One pin per grapple, 300 a year, joins the closing cylinder's base to a jaw.

Measured from the mid-plane: two levers, each 12.7 mm thick with a 30 mm bore, are centred at 46 mm on either side. Between them sits the cylinder's eye, 78 mm long, with a hardened 30 mm bush, 24 mm long, at each end. The eye swings on the pin at every stroke, with grease.

The pin must not turn in the levers. A small bar is welded to the outside of one lever for this: it stands 6.35 mm high, and its straight edge lies 17.3 mm from the pin's axis. The levers must not be squeezed together, since the eye has only 0.65 mm of play at each side.

The cylinder pushes with 99.5 kN. Depots should be able to take the pin out with hand tools, after years in mud.

Each lever takes 50 kN, 19 mm from the middle of the nearest bush. That bends the pin with 945 N m, or 360 MPa in a 29.92 mm shank. Quenched and tempered 42CrMo4 yields at about 650 MPa in bar thick enough for the head. The shank is turned, induction hardened and ground, because the bushes rub on it.

One end has a head, 44 mm across and 6 mm thick, with a flat 17 mm from the axis. The flat lies against the welded bar with 0.3 mm of play and stops the pin from turning.

The other end steps down to an M20 x 1.5 thread for a castle nut on a washer, 37 mm across and 3 mm thick, with a cross hole for a 4 mm spring pin. From head to shoulder is 104.9 mm, 0.2 mm more than over the levers. The nut therefore tightens the washer against the shoulder and cannot squeeze them. The washer must not be left out: the nut would jam on the 2 mm of plain neck beside the shoulder.

Grooves under the head and before the thread give the grinding wheel and the threading tool room to run out.

CAD program (FreeCAD, mm):

```python
"""Base pin, thread upward. z = 0 is the underside of the head, on the lever's outer face; the mid-plane between the levers is at z = 52.35."""

import FreeCAD as App
import Part
from FreeCAD import Vector

T13 = 12.7

LEVER_T = T13
INNER_Y = 46
PIN_D = 29.92
PIN_HEAD_D, PIN_HEAD_T, PIN_FLAT, PIN_THREAD, PIN_DOG_D = 44, 6, 17, 20, 17.5
BASE_GRIP = 2 * INNER_Y + LEVER_T + 0.2
PIN_THREAD_END, PIN_END, PIN_CROSS = 19, 27, 21.5  # beyond the grip
SPRING_PIN_D = 4


def pin_outside(grip):
    return [(PIN_HEAD_D - 2, -PIN_HEAD_T), (PIN_HEAD_D, 1 - PIN_HEAD_T), (PIN_HEAD_D, 0), (PIN_D, 0), (PIN_D, grip - 2), (PIN_D - 1.5, grip), (PIN_THREAD, grip),
            (PIN_THREAD, grip + PIN_THREAD_END - 1.25), (PIN_DOG_D, grip + PIN_THREAD_END), (PIN_DOG_D, grip + PIN_END - 1), (PIN_DOG_D - 2, grip + PIN_END)]


def pin_reliefs(grip):
    """Under the head, and before the thread."""
    return (0, 2, 29.2), (grip + 2, 3, 17.7)


def section(outside):
    """Half the section of a round piece, from its (diameter, z) contour."""
    contour = outside + [(0, outside[-1][1]), (0, outside[0][1]), outside[0]]
    return Part.Face(Part.makePolygon([Vector(d / 2, 0, z) for d, z in contour]))


def groove(z, width, d):
    """A turned groove (start, width, diameter), in an outer face."""
    base = Vector(0, 0, z)
    return Part.makeCylinder(d, width, base).cut(Part.makeCylinder(d / 2, width, base))


grip = BASE_GRIP

pin = section(pin_outside(grip)).revolve(Vector(0, 0, 0), Vector(0, 0, 1), 360)
for relief in pin_reliefs(grip):
    pin = pin.cut(groove(*relief))

# flat on the head
pin = pin.cut(Part.makeBox(PIN_HEAD_D, 2 * PIN_HEAD_D, 2 * PIN_HEAD_T, Vector(PIN_FLAT, -PIN_HEAD_D, -1.5 * PIN_HEAD_T)))

# cross hole for the spring pin
pin = pin.cut(Part.makeCylinder(SPRING_PIN_D / 2, PIN_HEAD_D, Vector(-PIN_HEAD_D / 2, 0, grip + PIN_CROSS), Vector(1, 0, 0)))

result = pin.removeSplitter()
Part.show(result)
```
